An open-fronted case, 406.5 mm wide and high, holds nine boats in a three-by-three grid, and this panel closes its rear and keeps the grid square. From the panel's centre, upright and level panels 4.5 mm thick meet it on four centrelines each way, at ±67 and ±201 mm; their rear edges end 3.5 mm in front of the case's rear plane. Under each of the upper three level panels runs a triangular rod with 6 mm legs. One leg faces the back, 4.2 mm in front of the rear plane, and reaches from 0.3 mm above that panel's underside to 5.7 mm below it. Boats of up to 2 kg are pushed against the panel by hand, and the case carries 230 N on top. It must be clear, drain static charge and stand wiping with isopropyl alcohol. Yearly need: 200.

With the front open, the rear panel is what stops the grid leaning, so I make it one unbroken sheet over the whole 406.5 mm square. It is clear PVC with dissipative faces, 4.5 mm thick.

Cement won't take on those faces. A grid of dados 1 mm deep gives every panel edge bare PVC and leaves the required 3.5 mm behind it. At 4.9 mm wide, the dados give 0.2 mm of play at each flank, and they hold the panels on their 134 mm pitch while the cement sets. The outermost ones are open rebates at the rim, 4.7 mm wide.

The rods need bonding but little locating, so each gets a land only 0.3 mm deep, running from the dado above it to 0.2 mm past the rod's lower edge.

By itself the front can't drain its charge: the grooves cut its dissipative layer into nine fields, each ringed by bare PVC and cement. Once the cement has set, each field therefore gets a band of clear dissipative lacquer 5 mm wide along its foot, across the seam and onto the face of the level panel below. The panel's bare outer edges get the same lacquer, lapped onto the rear face and, across the bottom seam, onto the case's underside, so that the rear face drains too. The bands and edges are wiped with the rest of the case, so I choose a lacquer that stands isopropyl alcohol once cured.

A CNC router cuts everything from the front face in one set-up. All grooves run straight out to the edges, so no round ends are left. The outline must be a true rectangle, because the case is squared from it.

CAD program (OpenSCAD, mm):

```openscad
// Back. Lies front face up at z = 0, with the case's rear plane at z = -SHEET and its top at +y.
// Once cemented in, it gets dissipative lacquer along the foot of each front field and on the outer edges.

$fn = 96;

ROWS = 3;
COLUMNS = 3;
CUBBY = 129.5;  // inside width and height
SHEET = 4.5;  // bought within 0.2
ROD_LEG = 6;  // triangular rod
DADO_DEPTH = 1;
LAND_DEPTH = 0.3;
PLAY = 0.2;  // at each flank; the cement fills it flush
PITCH = CUBBY + SHEET;
WIDTH = COLUMNS * PITCH + SHEET;
HEIGHT = ROWS * PITCH + SHEET;
DADO = SHEET + 2 * PLAY;
STEP = DADO_DEPTH - LAND_DEPTH;
DIVIDER_HEIGHT = CUBBY + 2 * DADO_DEPTH;
ROD_LAND = STEP + ROD_LEG + PLAY;
ROD_RISE = (DIVIDER_HEIGHT - ROD_LAND) / 2;
eps = 0.01;

// the grid of dados that squares the case
module dados() {
    for (i = [0 : COLUMNS])
        translate([(i - COLUMNS / 2) * PITCH, 0])
            square([DADO, HEIGHT], center = true);
    for (j = [0 : ROWS])
        translate([0, (j - ROWS / 2) * PITCH])
            square([WIDTH + 2 * eps, DADO], center = true);
}

// lands for the corner rods
module rod_lands() {
    for (j = [0 : ROWS - 1])
        translate([0, ROD_RISE + (j - (ROWS - 1) / 2) * PITCH])
            square([WIDTH + 2 * eps, ROD_LAND], center = true);
}

module back() {
    difference() {
        translate([-WIDTH / 2, -HEIGHT / 2, -SHEET])
            cube([WIDTH, HEIGHT, SHEET]);
        translate([0, 0, -DADO_DEPTH])
            linear_extrude(DADO_DEPTH + eps)
                dados();
        translate([0, 0, -LAND_DEPTH])
            linear_extrude(LAND_DEPTH + eps)
                rod_lands();
    }
}

back();
```
